This cover shuts the belt drive in a robot's forearm off from dust and oil mist, and comes off for belt changes. Datum: the rim plane, x along the arm, z up, h outward.
- Rim line: arcs R51 about (312, 0), R14 about (135, 37), R37 about (141, 4), R14 about (135, −27) and a hollow R100 about (250, −141), joined by tangents. A gasket lies under it.
- Nine M3 threads in the arm: (339, ±36), (265, 45), (191, 45), (136, 45), (110, 3), (136, −35), (191, −35), (268, −36).
- A motor shaft, Ø8, ends at (178.5, 0), h = 18.7. Pulleys there and at (312, 0) reach h = 17.7.
- The belt's strands run at z = ±11, h = 10.4 to 16.5.
- An M8 × 10 button screw goes in at (253, 0).
- Handling loads only. Yearly need: 300.

A domed shell with a curved rim suits sand casting in A356, and 300 a year pays for a pattern but not for a die. The wall is 3.6 mm and the crown stands 23.2 mm over the rim, so its inner face is at 19.7. That clears the pulleys by 2 mm but the motor shaft by only 1, and a cored face can stray by about 1 mm. I mill a Ø16 recess over the shaft, which gives 2 mm of room and leaves 2.5 mm of metal.

The M3 heads sit in Ø6 counterbores with 3.2 mm of metal under them, close to the rim, so they press on the gasket and not on the dome. The M8 needs a thread deeper than the wall. Its boss hangs down between the belt's two strands and is kept to about Ø16 there for that reason. The cover is faced at the rim, drilled and painted.

The model, in build123d:

```python
"""Near forearm cover. The rim lies on y = 0, and h runs toward -y."""

from math import acos, atan2, cos, dist, pi, radians, sin, sqrt, tan, tau
from typing import NamedTuple
from build123d import *

FORE_LENGTH = 312
NEAR = (0, -1, 0)
FAR = (0, 1, 0)
UP = (0, 0, 1)
FRONT = (1, 0, 0)
COVER_WALL = 3.6
POCKET_ANGLE = 2
POCKET_DRAFT = tan(radians(POCKET_ANGLE))
LEAD_IN = 0.5  # chamfer of bores and spigots
GASKET_SQUEEZED = 0.8
COVER_SEAT = 3.2  # metal under a cover screw's head
PITCH = {2.5: 0.45, 3: 0.5, 4: 0.7, 5: 0.8, 6: 1, 8: 1.25, 10: 1}  # M10 has the fine pitch
CLEAR = {2.5: 2.9, 3: 3.4, 4: 4.5, 5: 5.5, 6: 6.6, 8: 9}
SPOT = {3: 6, 4: 8, 6: 11}  # counterbores


class Holes(NamedTuple):
    """Holes that enter a finished face at spots. kind: drill, tap, ream, sink (countersunk), mill (flat floor), fit (H7, with a lead-in) or groove (in a bore)."""
    spots: list
    out: tuple
    d: float
    depth: float
    kind: str = "drill"
    above: float = 0  # metal that stands over the spot
    beyond: float = 3  # pitches that a tap's drill goes past the thread
    lead: float = LEAD_IN  # chamfer of a fit
    cone: float = 0.6  # height of the drill's point over its radius; 0 for a flat drill


class Motor(NamedTuple):
    watts: int
    side: float
    length: float
    flange: float
    pilot: float
    circle: float
    shaft: float
    shaft_length: float
    key: float
    sockets: tuple  # behind the face: power and brake, encoder
    grams: int


class Tooth(NamedTuple):
    """An HTD groove: a round root, flanks that open outward, and rounded tips."""
    under: float  # pitch diameter less outside diameter
    deep: float
    root: float
    flare: float
    tip: float
    back: float  # of the belt
    rim: float
    face: float


class Pulley(NamedTuple):
    pitch: float
    teeth: int
    bore: float

    @property
    def radius(self):
        return round(self.pitch * self.teeth / pi - TOOTH[self.pitch].under, 1) / 2


class Belt(NamedTuple):
    motor: Pulley
    driven: Pulley
    length: float
    width: float

    @property
    def pitch(self):
        return self.motor.pitch

    @property
    def centres(self):
        free = self.length - self.pitch * (self.motor.teeth + self.driven.teeth) / 2
        step = self.pitch * (self.driven.teeth - self.motor.teeth) / tau
        return round((free + sqrt(free ** 2 - 8 * step ** 2)) / 4, 1)


MOTOR_100 = Motor(100, 40, 101, 5, 30, 46, 8, 25, 16, (38, 91), 650)
TOOTH = {5: Tooth(1.14, 2.2, 1.65, 6, 0.5, 1.7, 1.5, 12), 3: Tooth(0.76, 1.3, 0.95, 15, 0.3, 1.2, 1, 7.5)}  # HTD 5M and 3M
J5_WHEEL = Pulley(3, 24, MOTOR_100.shaft)
J5_BELT = Belt(J5_WHEEL, J5_WHEEL, 339, 6)
J5_MOTOR_FACE = 40.5
SHAFT_ROOM = (16, 2)
FORE_RIM = 46
FORE_CROWN = 70
FORE_CHEEK = [(FORE_LENGTH, 0, 51), (135, 37, 14), (141, 4, 37), (135, -27, 14), (250, -141, -100)]
FORE_FLAT = [(FORE_LENGTH, 0, 29), (160, 19, 10), (161, 4, 18), (160, -9, 10), (250, -119, -100)]
FORE_SCREWS = [(339, 36), (265, 45), (191, 45), (136, 45), (110, 3), (136, -35), (191, -35), (268, -36), (339, -36)]
FORE_PLUG = 253
FORE_PLUG_D = 20
FORE_PLUG_DISH = 2


def at_y(y, points):
    return [(p[0], y, p[1]) for p in points]


def at_z(z, points):
    return [(p[0], p[1], z) for p in points]


def frame(origin, z, x=None):
    return Plane(origin, x_dir=x or (UP if z[0] else FRONT), z_dir=z).location


def point(place, *p):
    return tuple(round(v, 3) for v in (place * Pos(*p)).position)


def way_of(place, way):
    return tuple(round(v, 6) for v in (place * Pos(*way)).position - place.position)


def arcs(circles, inset=0):
    """Start, middle and end of the arc that the band makes on each circle."""
    cs = [(x, y, r - inset) for x, y, r in circles]
    normals = [atan2(b[1] - a[1], b[0] - a[0]) - acos((a[2] - b[2]) / dist(a[:2], b[:2])) for a, b in zip(cs, cs[1:] + cs[:1])]
    found = []
    for k, (x, y, r) in enumerate(cs):
        first = normals[k - 1]
        sweep = (normals[k] - first) % tau if r > 0 else -((first - normals[k]) % tau)
        found.append([(x + r * cos(first + sweep * t), y + r * sin(first + sweep * t)) for t in (0, 0.5, 1)])
    return found


def band(circles, inset=0, on=at_z, level=0):
    parts = [on(level, arc) for arc in arcs(circles, inset)]
    return Wire([e for a, b in zip(parts, parts[1:] + parts[:1]) for e in (Edge.make_three_point_arc(*a), Edge.make_line(a[2], b[0]))])


def slab(circles, *levels, on=at_y):
    """A solid through the outline at each (level, inset)."""
    return Solid.make_loft([band(circles, inset, on, level) for level, inset in levels], ruled=True)


def post(spot, out, r, long, taper=POCKET_DRAFT):
    """A boss whose face lies at spot and looks along out; it widens toward its root."""
    plane = Plane(Vector(spot) - Vector(out) * long, z_dir=out)
    return Solid.make_cone(r + taper * long, r, long, plane) if taper else Solid.make_cylinder(r, long, plane)


def half_section(profile):
    return Face(Wire.make_polygon([(r, 0, z) for r, z in profile]))


def spun(profile, place=Location()):
    return place * Solid.revolve(half_section(profile), 360, Axis.Z)


def cutter(h):
    r, top = h.d / 2, h.above + 0.2
    if h.kind == "tap":
        core, end = round(h.d - PITCH[h.d] + 0.001, 2) / 2, h.depth + h.beyond * PITCH[h.d]
        side = [(r, top), (r, -h.depth), (core, -h.depth), (core, -end), (0, -end - h.cone * core)]
    elif h.kind == "ream":
        side = [(r, top), (r, -h.depth), (r - 0.1, -h.depth), (r - 0.1, -h.depth - 1), (0, -h.depth - 1 - h.cone * (r - 0.1))]
    elif h.kind == "sink":
        mouth, r = 1.15 * h.d, CLEAR[h.d] / 2
        side = [(mouth, top), (mouth, 0), (r, r - mouth), (r, -h.depth), (0, -h.depth - 0.6 * r)]
    elif h.kind == "groove":
        top, side = 0, [(r, 0), (r, -h.depth), (0, -h.depth)]
    elif h.kind == "fit":
        side = [(r + h.lead, top), (r + h.lead, 0), (r, -h.lead), (r, -h.depth), (0, -h.depth)]
    else:
        side = [(r, top), (r, -h.depth), (0, -h.depth - h.cone * r * (h.kind == "drill"))]
    return spun([(0, top), *side])


def holes(*sets):
    for h in sets:
        with Locations([frame(spot, h.out) for spot in h.spots]):
            add(cutter(h), mode=Mode.SUBTRACT)


def cut(*solids):
    add(list(solids), mode=Mode.SUBTRACT)


def beside(axis, belt, angle, face):
    """A motor across a link, with its shaft on the near side."""
    toward = (sin(radians(angle)), 0, cos(radians(angle)))
    return frame((axis[0] - belt.centres * toward[0], -face, axis[1] - belt.centres * toward[2]), NEAR, toward)


J5_MOTOR = beside((FORE_LENGTH, 0), J5_BELT, 90, J5_MOTOR_FACE)


class Cover(NamedTuple):
    rim: list
    flat: list
    high: float
    swell: tuple  # two handles (across, up) of the curve from rim to flat
    screws: list
    screw: float


FORE_COVER = Cover(FORE_CHEEK, FORE_FLAT, FORE_CROWN - FORE_RIM - GASKET_SQUEEZED, ((0.03, 0.66), (0.12, 0.84)), FORE_SCREWS, 3)
SHAFT_ROOM_FLOOR = point(Pos(0, FORE_RIM + GASKET_SQUEEZED, 0) * J5_MOTOR, 0, 0, MOTOR_100.shaft_length + SHAFT_ROOM[1])


def crown(cover, side, wall=0, past=0):
    """The cover's outer body, or with wall the room inside it; past runs it on beyond the rim."""
    (a, b), sections = cover.swell, []
    for t in (0, 0.17, 0.34, 0.5, 0.66, 0.83, 1):
        across, up = (3 * t * (1 - t) ** 2 * p + 3 * t * t * (1 - t) * q + t ** 3 for p, q in zip(a, b))
        circles = [tuple(u + (v - u) * across for u, v in zip(p, q)) for p, q in zip(cover.rim, cover.flat)]
        slope = radians(78) * t
        sections.append(band(circles, wall * cos(slope), at_y, side * (cover.high * up - wall * sin(slope))))
    body = Solid.make_loft(sections)
    return body.fuse(slab(cover.rim, (0, wall), (-side * past, wall - past * POCKET_DRAFT))) if past else body


def cover_holes(cover, side):
    seat = cover.high - COVER_SEAT
    found = {"screws": Holes(at_y(0, cover.screws), (0, -side, 0), CLEAR[cover.screw], COVER_SEAT + 1),
             "heads": Holes(at_y(side * cover.high, cover.screws), (0, side, 0), SPOT[cover.screw], seat, "mill", 1)}
    if cover is FORE_COVER:
        found["plug seat"] = Holes([(FORE_PLUG, side * cover.high, 0)], (0, side, 0), FORE_PLUG_D, 2.5, "fit", 1, lead=FORE_PLUG_DISH)
        found["plug"] = Holes([(FORE_PLUG, side * (cover.high - 2.5), 0)], (0, side, 0), 8, 13, "tap")
        if side < 0:
            found["shaft room"] = Holes([SHAFT_ROOM_FLOOR], FAR, SHAFT_ROOM[0], 0, "mill", SHAFT_ROOM[1])
    return found


def cover_room(cover, side, past, stock=0):
    r = SPOT[cover.screw] / 2 + 2.6 + stock
    with BuildPart() as room:
        add(crown(cover, side, COVER_WALL, past))
        cut(*[post(spot, (0, -side, 0), r - 15 * POCKET_DRAFT, cover.high + 15) for spot in at_y(-side * 15, cover.screws)])
        if cover is FORE_COVER:
            cut(spun([(0, 0), (7.5, 0), (8, 6.5), (14, 9.5), (14, 12), (0, 12)], frame((FORE_PLUG, side * (cover.high - 12.5), 0), (0, side, 0))))
    return room.part


def step(copies, place, way=UP, travel=60):
    return {"put": copies, "from": way_of(place, way), "travel": travel}


cover = FORE_COVER
side = -1

with BuildPart() as part:
    add(crown(cover, side))
    cut(cover_room(cover, side, 4))
    holes(*cover_holes(cover, side).values())

result = part.part
```
